This plate is the frame of a small robot's gripper. Origin: the middle of the wrist axis, halfway up the servo's 2.5 mm ears, which rest on the plate.

- The servo case, 12.2 × 22.8 mm, is centred and passes down through it.
- Lugs 3 mm thick and 13.5 mm long pass through, 6.2 to 9.2 mm to each side.
- A collar's four M3 screws arrive at ±8.6 mm across, ±15.2 mm along.
- Two jaws hang below on M3 screws, ±9.25 mm across and 30.7 mm ahead, with lock nuts on top.
- M3 wrist screws come in from both sides, on the crosswise line through the origin, and end just short of the case.
- Forearm faces: 11.9 mm to the left, 15.3 mm to the right, ending 4.3 mm ahead of the wrist. The plate sets the side play between them.

At stall, gear teeth push 15 N on the left jaw and 12 N between jaws. 500 a year, from a laser-cutting shop that can't tap.

The jaw screws take the gears' thrust and must stand firm, so they form threads in 2.6 mm holes and the lock nuts jam them. A round-ended nose, 6.8 mm wide, joins both pivots and keeps 2.1 mm of wall round each. The collar's screws thread into 2.6 mm holes too, which saves four nuts.

The body is 23.6 mm wide, 0.1 mm short of the left forearm. The right forearm is farther off, so a cheek 8 mm wide reaches 15.2 mm out to it. The gripper then has 0.1 mm of play on each side, and no loose spacer.

The window holds the case with 0.15 mm of clearance and opens out for the lugs. A groove 0.3 mm deep gives the 3 mm wrist screws room beside the 2.5 mm ears. The plate is 3 mm acrylic, cut and engraved by laser.

The model, in build123d:

```python
"""Gripper plate. x points left and y to the rear, from the middle of the wrist axis; z = 0 is the underside, 4.25 mm below that axis."""

from math import sqrt
from build123d import *

STOCK = 3  # cast acrylic sheet, bought 2.8 to 3.2 thick
T = STOCK  # set to the batch's measured thickness before cutting: slots, layers and feeds follow it
FIT = 0.2  # play of a tab in its slot
PLAY = 0.1  # end play on each side of a swinging piece, set with its screw before the nut is tightened
PILOT = 2.6  # hole in which an M3 screw forms its thread, which has no play and grips the screw
LEAD_IN = 0.4  # chamfer on the end of a tab
SERVO_L, SERVO_W = 22.8, 12.2
SERVO_AXIS = 6.1  # output from the lead end
SERVO_MID = SERVO_L / 2 - SERVO_AXIS  # output to the middle of the case
EAR_T = 2.5
WINDOW = (SERVO_L + 0.3, SERVO_W + 0.3)
HORN_SEAT = 13.2  # the piece that a horn drives lies under its arms, round the hub
INNER_X = 23
BLEND_R = 5
SIDE_SERVO_X = INNER_X + T + EAR_T
CRANK_X = SIDE_SERVO_X - HORN_SEAT
RIGHT_BAR_X = -CRANK_X - T
LEFT_BAR_X = CRANK_X - 3 * (max(T, STOCK) + 2 * PLAY)  # room for bar, forearm and drive link, and for the shoulder's lock nut
LEFT_FOREARM_X = LEFT_BAR_X + T + PLAY
RIGHT_FOREARM_X = RIGHT_BAR_X - PLAY - T
TRIANGLE_X = RIGHT_FOREARM_X - PLAY - T
FRONT_LINK_X = TRIANGLE_X + 2 * T + PLAY
TALL_LUG_X = FRONT_LINK_X + 2 * T + PLAY
LUG_IN = SERVO_W / 2 + PLAY  # lugs from the gripper's middle
HAND_X = TALL_LUG_X + T + LUG_IN
HAND_W = 2 * (LEFT_FOREARM_X - PLAY - HAND_X)
HAND_HALF, HAND_SCREWS = 18.4, (17.2, 30.4)
CHEEK, CHEEK_W = HAND_X - RIGHT_FOREARM_X - T - PLAY, 8  # the gripper plate reaches out to the right forearm
LUG_TAB = 13.5
WRIST_GROOVE = (2.4, 0.3)  # width and depth: lets the wrist screws pass between collar and plate
JAW_PITCH = 18.5
MODULE = 3
DRIVE_TEETH = 8
SECTOR_TEETH = 10
PLATE_NOSE = 3.4
DRIVE_CENTRES = MODULE * (DRIVE_TEETH + SECTOR_TEETH) / 2
JAW_Y = -SERVO_MID - sqrt(DRIVE_CENTRES**2 - (JAW_PITCH / 2) ** 2)
JAW_PIVOTS = [(JAW_PITCH / 2, JAW_Y), (-JAW_PITCH / 2, JAW_Y)]


def span(x0, x1, y0, y1, grow=0.0):
    """A rectangle between two x and two y."""
    return Pos((x0 + x1) / 2, (y0 + y1) / 2) * Face.make_rect(abs(x1 - x0) + grow, abs(y1 - y0) + grow)


def bar(x0, x1, width):
    """A round-ended bar along x, between two centres."""
    with BuildSketch() as s:
        with Locations(((x0 + x1) / 2, 0)):
            SlotCenterToCenter(x1 - x0, width)
    return s.sketch


def hand_window():
    """The servo's window, opened on each side for a wrist lug."""
    with BuildSketch() as s:
        Rectangle(WINDOW[1], WINDOW[0])
        Rectangle(2 * (LUG_IN + T) + FIT, LUG_TAB + FIT)
    return s.sketch


def wrist_groove():
    """Engraved across the face that bears on the servo's ears."""
    with BuildPart() as part:
        with BuildSketch(Plane.XY.offset(T)):
            Rectangle(2 * CHEEK, WRIST_GROOVE[0])
        extrude(amount=-WRIST_GROOVE[1])
    return part.part


with BuildPart() as part:
    with BuildSketch() as s:
        add(span(-HAND_W / 2, HAND_W / 2, JAW_Y, HAND_HALF))
        fillet(s.vertices().group_by(Axis.Y)[-1], 2.5)
        with Locations((0, JAW_Y)):
            add(bar(-JAW_PITCH / 2, JAW_PITCH / 2, 2 * PLATE_NOSE))  # a full wall round each pivot, under its nut
        fillet([v for v in s.vertices() if abs(abs(v.X) - HAND_W / 2) < 1e-3 and v.Y < 0], BLEND_R)
        add(span(-CHEEK, 0, -CHEEK_W / 2, CHEEK_W / 2))
        chamfer(s.vertices().group_by(Axis.X)[0], 2 * LEAD_IN)
        add(hand_window(), mode=Mode.SUBTRACT)
    extrude(amount=T)
    add(wrist_groove(), mode=Mode.SUBTRACT)
    with GridLocations(*HAND_SCREWS, 2, 2):
        Hole(PILOT / 2)
    with Locations(*JAW_PIVOTS):
        Hole(PILOT / 2)

result = part.part
```
